Background: a cargo drone's battery box hangs between four splayed legs, with a rail along each side. One fitting at each leg ties leg, rail and box corner together.

Origin on the leg's axis at rail height; x points away from the box, z up.
- Leg: tube of 30, leaning 23 degrees so that its foot is further out. It must slide free when it's changed in the field.
- Rail: tube of 16 along y, at x = -35.1, z = 0, bonded in.
- Box wall: a flat face at x = -47.1. An M4 thread behind it at y = 0, z = -42.5 takes a 12 mm screw from outside.
- Load at the box: 40 N downward, from the packs at 2.1 g.
- Light, outdoors, 240 a year.

Three directions meet here: a leaning tube, a level tube and an upright wall. Milled, that takes several set-ups; printed in PA12 it is one piece, and 240 a year don't pay for a mould.

The leg passes a split sleeve, 60 long with a wall of about 2.5. One M3 bolt closes its 1.5 mm slit. Slackened, it lets the leg slide out. The bolt lugs face away from the box, where a key reaches them.

The rail runs in a closed eye, 26 long, because it is bonded and stays. Both bores have 0.2 of slip and wide lead-ins, since the tubes are pushed through from the end.

A pad, 16 wide and 4 thick, lies flat on the box wall and runs down past the screw. Leg, rail and screw all lie at y = 0, so a single upright web, 5 thick, joins them and carries the 40 N without twisting the sleeve.

The model, in OpenSCAD:

```openscad
// Rail clamp. Grips the leg, and carries the rail and a corner of the battery box.

$fn = 96;
eps = 0.01;

CLEAR_M3 = 3.4;  // ISO 273, medium
CLEAR_M4 = 4.5;
SLIP = 0.2;  // gap on the diameter of a printed sleeve
PRINT_LEAD = 0.8;  // lead-in chamfers of printed sleeves
BOX_X = 148;
BOX_FLOOR = 1.5;
BOX_SPACER = 5;
POST_HANGER = 108;
SKID_X = 395;
SKID_Z = 23;
LEG_SPLAY = 23;
LEG_D = 30;
COLLAR_WALL = 2.5;
SLIT = 1.5;
LUG_W = 14;
LUG_OUT = 6.5;
RAIL_X = 160;
RAIL_Z = 494;
RAIL_D = 16;
CAGE_TOP = 337;
BOX_Z = CAGE_TOP + BOX_SPACER;
POST_Z = BOX_Z + BOX_FLOOR;
ALONG_Y = [-90, 0, 0];

// Where a leg's axis stands at that height.
function leg_x(z) = SKID_X - (z - SKID_Z) * tan(LEG_SPLAY);

// The printed bore for a tube, through a sleeve of that length about the origin.
module tube_eye(tube, length) {
    r = (tube + SLIP) / 2;
    mouth = r + PRINT_LEAD + eps;
    end = length / 2;
    rotate_extrude()
        polygon([
            [0, -end - eps],
            [mouth, -end - eps],
            [r, -end + PRINT_LEAD],
            [r, end - PRINT_LEAD],
            [mouth, end + eps],
            [0, end + eps]
        ]);
}

// A sleeve along z, with a bolt lug towards x.
module add_pinch(bore, length) {
    cylinder(h = length, r = bore / 2 + COLLAR_WALL, center = true);
    translate([bore / 2 + LUG_OUT / 2, 0, 0])
        cube([LUG_OUT + 10, LUG_W, min(length, 24)], center = true);
}

// The slit and bolt hole of such a sleeve.
module cut_pinch(bore, length) {
    translate([bore / 2 + LUG_OUT, 0, 0]) {
        cube([2 * LUG_OUT + 4, SLIT, length + 2 * eps], center = true);
        rotate(ALONG_Y)
            cylinder(h = 2 * LUG_W, d = CLEAR_M3, center = true);
    }
}

LEG_LEAN = [0, -LEG_SPLAY, 0];

rail = RAIL_X - leg_x(RAIL_Z);
box = BOX_X - leg_x(RAIL_Z);
bolt = POST_Z + POST_HANGER - RAIL_Z;

difference() {
    union() {
        rotate(LEG_LEAN)
            add_pinch(LEG_D, 60);
        translate([rail, 0, 0])
            rotate(ALONG_Y)
                cylinder(h = 26, r = RAIL_D / 2 + COLLAR_WALL, center = true);
        rotate([90, 0, 0])
            linear_extrude(height = 5, center = true)
                polygon([[box + 2, -34], [0, -18], [-10, 12], [rail, 8], [box + 2, 0]]);
        translate([box, -8, bolt - 8])
            cube([4, 16, 8 - bolt]);
    }
    rotate(LEG_LEAN) {
        tube_eye(LEG_D, 60);
        cut_pinch(LEG_D, 60);
    }
    translate([rail, 0, 0])
        rotate(ALONG_Y)
            tube_eye(RAIL_D, 26);
    translate([box - eps, 0, bolt])
        rotate([0, 90, 0])
            cylinder(h = 4 + 2 * eps, d = CLEAR_M4);
}
```
